Wires for a driven wheel run down through the middle of its steering actuator. They need a guard against the spinning rotor, and the same piece must carry the magnet ring that reads the steering angle.

Heights are from the reducer's seat, positive towards the leg:
- Kingpin: bore 20 from 27 to 40, then 16 beyond; a flat face surrounds the bore at 27. It turns with the leg, ±100°.
- Rotor hub: bore 24 from -45.5 to -39.5, at about 1000 rpm. The reducer's bore is 36.
- Magnet ring: bore 20, 5 thick, to sit from -61.5 to -56.5 and run true.
- Motor can: a 24 hole from -70 to -64. A lid lies at -74.

A connector 15 across must pass through. Eight a year; the air is damp.

The connector sets the bore: 16, which leaves 0.5 all round. The rotor hub sets the outside: 22 in its 24 bore leaves 1 mm to the spinning part.

Both ends step down to make shoulders. At the kingpin a 20.04 seat, 12 long, is pressed into the 20 bore until the shoulder meets the face at 27. This fixes height and alignment together, and the tube turns with the leg. At the other end a 20 mm seat takes the magnet ring, bonded against a shoulder at -56.5.

The tube ends at -70, level with the can and 4 short of the lid. Its inner edge there has a 0.8 chamfer, because the wires bend over it each time the leg steers.

It is 109 long and turned from stainless 304 tube, held by the tailstock. Both seats must be true to each other, or the angle reading wobbles.

CAD program (CadQuery, mm):

```python
"""Cable tube."""

import cadquery as cq

OUTPUT_Z = 25
CAN_END = -70
HUB_T = 14
HUB_Z = OUTPUT_Z + HUB_T
TUBE_D = 20
TUBE_WALL = 2
ENCODER_Z = -61.5
ENCODER_T = 5

EDGE = 0.5  # lead-in chamfer
TUBE_SEAT = (TUBE_D + 0.04) / 2  # radius: pressed into the kingpin, so that the encoder's ring runs true
TUBE_SECTION = [(TUBE_D / 2 - TUBE_WALL, CAN_END + 0.8), (TUBE_D / 2 - TUBE_WALL + 0.8, CAN_END), (TUBE_D / 2 - EDGE, CAN_END), (TUBE_D / 2, CAN_END + EDGE),
                (TUBE_D / 2, ENCODER_Z + ENCODER_T), (TUBE_D / 2 + 1, ENCODER_Z + ENCODER_T), (TUBE_D / 2 + 1, OUTPUT_Z + 2),
                (TUBE_SEAT, OUTPUT_Z + 2), (TUBE_SEAT, HUB_Z - EDGE), (TUBE_D / 2 - EDGE, HUB_Z), (TUBE_D / 2 - TUBE_WALL, HUB_Z)]

tube = cq.Workplane("XZ").polyline(TUBE_SECTION).close().revolve(360, (0, 0), (0, 1))

result = tube
```
